- Shuts the hand hole under a robot's base, through which fitters reach cables and an air joint.
- The hole, in a horizontal steel plate, is 336 by 300 mm with 60 mm corners.
- The cover goes on from below. Across the hole's 336 mm, two stand beams leave 380 mm between them, 22 mm from the hole on either side.
- Six M6 threads in the plate: three on each of the two other sides, 140 mm apart, in rows 332 mm apart.
- Load: its own weight and a dropped tool. It keeps dust and fingers out.
- One fitter holds it overhead while driving the screws.
- 400 a year.

Between the beams there is room for only a narrow lap, so the cover is 356 mm that way: 10 mm over the hole's edge, and 12 mm clear of each beam. The other way it is 360 mm and laps 30 mm, and there the screws sit. Their 6.6 mm holes let all six start before any is tight.

Sheet of 3 mm S235 is enough. The cover weighs about 3 kg, which one hand can hold up. Its longest free span is the 332 mm between the two rows of screws, and there it sags less than 0.1 mm under its own weight.

It is a flat laser-cut blank with 20 mm corners, painted, with no bends and no threads.

The part in build123d (millimetres):

```python
"""Hand hole cover. The origin is on the robot's turning axis, 50 mm along x from the middle of hole and cover; the face at z = 3 lies against the plate."""

import math
from functools import cache
from build123d import *

CLEAR = {3: 3.2, 4: 4.5, 5: 5.5, 6: 6.6, 8: 9, 10: 11, 12: 13.5, 16: 17.5, 20: 22, 24: 25}


def up(z):
    return Pos(0, 0, z)


def spots(place, points):
    return [place * Pos(x, y, 0) for x, y in points]


def grid(xs, ys):
    return [(x, y) for x in xs for y in ys]


def both(size):
    return (-size, size)


def oblong(x0, x1, y0, y1, r):
    return [(x0, y0, r), (x1, y0, r), (x1, y1, r), (x0, y1, r)]


HAND_COVER, HAND_SHEET, HAND_SCREWS = oblong(-228, 128, -180, 180, 20), 3, grid((-190, -50, 90), both(166))  # shuts the base from below
UNDERCUT_R = 2


def arc_corner(tip, a, b, back, half):
    inward, spread = (a + b).normalized(), 90 - math.degrees(half)
    return Edge.make_circle(back * math.tan(half), Plane(tip + inward * back / math.cos(half), inward, b.cross(a)), 180 - spread, 180 + spread)


def sketch(plane, corners, rounding=arc_corner):
    """An outline with rounded corners. Where two radii would overlap, both shrink until they meet."""
    if sum(a[0] * b[1] - b[0] * a[1] for a, b in zip(corners, [*corners[1:], corners[0]])) < 0:
        corners = corners[::-1]
    tips, count = [Vector(c[0], c[1]) for c in corners], len(corners)
    legs = [((tips[k - 1] - p).normalized(), (tips[(k + 1) % count] - p).normalized()) for k, p in enumerate(tips)]
    halves = [math.radians(a.get_angle(b)) / 2 for a, b in legs]
    backs = [c[2] / math.tan(h) if len(c) > 2 else 0 for c, h in zip(corners, halves)]
    room = [min(1, 0.97 * (tips[k] - tips[k - 1]).length / (backs[k] + backs[k - 1] + 1e-9)) for k in range(count)]
    backs = [back * min(room[k], room[(k + 1) % count]) for k, back in enumerate(backs)]
    edges = []
    for k, (p, (a, b), back, h) in enumerate(zip(tips, legs, backs, halves)):
        edges.append(Edge.make_line(tips[k - 1] + legs[k - 1][1] * backs[k - 1], p + a * back))
        if back:
            edges.append(rounding(p, a, b, back, h))
    with BuildSketch(plane) as drawn:
        add(Face(Wire(edges)))
    return drawn.sketch


def spin(profile, x=0, mode=Mode.ADD):
    revolve(sketch(Plane.XZ.shift_origin((x, 0, 0)), profile), Axis((x, 0, 0), (0, 0, 1)), mode=mode)


def prism(plane, corners, start, end, mode=Mode.ADD):
    extrude(sketch(plane.offset(start), corners), end - start, mode=mode)


def barrel(d, z0, z1, places=(Pos(),), mode=Mode.ADD):
    with Locations(*[p * up((z0 + z1) / 2) for p in places]):
        Cylinder(d / 2, abs(z1 - z0), mode=mode)


def bore(d, z0, z1, places=(Pos(),)):
    barrel(d, z0, z1, places, Mode.SUBTRACT)


def hoop(r0, r1, z0, z1, mode=Mode.ADD):
    spin([(r0, z0), (r1, z0), (r1, z1), (r0, z1)], mode=mode)


def core_size(m, pitch):
    return round(m - pitch + 0.01, 1)


@cache
def hole_shape(kind, d, depth, through, pitch):
    r, tip = d / 2, 0.3
    if through or kind == "sink":
        end = [(r, -depth - 0.5 * through), (0, -depth - 0.5 * through)]
    elif kind == "tap":
        core, floor = core_size(d, pitch), depth + 3 * pitch
        end = [(r, -depth), (core / 2, -depth), (core / 2, -floor), (0, -floor - tip * core)]
    else:
        end = [(r, -depth), (0, -depth - tip * d)]
    return turned([(0, 0.5), (r, 0.5), *end])


def drill(holes):
    if holes:
        add([h.place * hole_shape(*h[1:]) for h in holes], mode=Mode.SUBTRACT)


def turned(profile, grooves=(), holes=(), undercuts=()):
    with BuildPart() as piece:
        spin(profile)
        for r, z0, z1 in grooves:
            hoop(r, r + 4, z0, z1, Mode.SUBTRACT)
        for r, z0, z1 in undercuts:
            spin([(r, z0, UNDERCUT_R), (r + 4, z0), (r + 4, z1), (r, z1, UNDERCUT_R)], mode=Mode.SUBTRACT)
        drill(holes)
    return piece.part


corners = HAND_COVER
thickness = HAND_SHEET
rounds = [(CLEAR[6], HAND_SCREWS)]
windows = ()
holes = ()

with BuildPart() as piece:
    prism(Plane.XY, corners, 0, thickness)
    for d, centres in rounds:
        bore(d, 0, thickness, spots(Pos(), centres))
    for opening in windows:
        prism(Plane.XY, opening, 0, thickness, Mode.SUBTRACT)
    drill(holes)

result = piece.part
```
